A robot joint's electronics sit under a removable cap, and we need the seal between cap and housing. The housing is a Ø118 tube with a 3.5 mm wall, cut off by a plane 21° from square, so its rim is a flat ellipse: 126.4 × 118 outside, 118.9 × 111 inside. The cap's seat runs parallel to that rim and stops 2 mm above it, held there by its own screws. The seat is the end of the cap's wall, and reaches as little as 2 mm in from the rim's outer edge. The cap's skirt ends 0.7 mm above the rim, and leaves 0.5 mm outside the rim's edge. The seal must keep out dust and splashes to IP54, and a fitter will lift the cap now and then. There are three per robot, 12,000 a year.

The rim slopes but lies in one plane, so the seal can be a flat elliptical ring. It is cut from foam sheet on a steel-rule die and laid on without stretching or bending.

The sheet is 3 mm thick. The cap stops at 2 mm, which squeezes the foam by a third wherever the seat covers it. That is at least the outer 2 mm of the ring's width, which does the sealing; the rest may stand free inside the cap. Soft foam suits this because the cap's few screws then need little force to close the gap all the way round. It must be closed-cell: open-cell foam squeezed by only a third would soak up splashes and let them through.

The outside follows the rim at 126.4 × 118, clear of the skirt by the 0.5 mm that it leaves. The inside is 120.0 × 112, about half a millimetre outboard of the housing's inner edge, so the ring lies wholly on metal and doesn't hang into the electronics. That makes it 3 mm wide on the short axis and 3.2 mm on the long one.

The part in CadQuery (millimetres):

```python
"""Large cap gasket."""

from math import cos, radians
import cadquery as cq

r = 59
rim_slope = 21
GASKET_THICK = 3


def gasket_axes(r):
    return r / cos(radians(rim_slope)), r


result = (
    cq.Workplane("XY")
    .ellipse(*gasket_axes(r))
    .ellipse(*gasket_axes(r - 3))
    .extrude(GASKET_THICK)
)
```
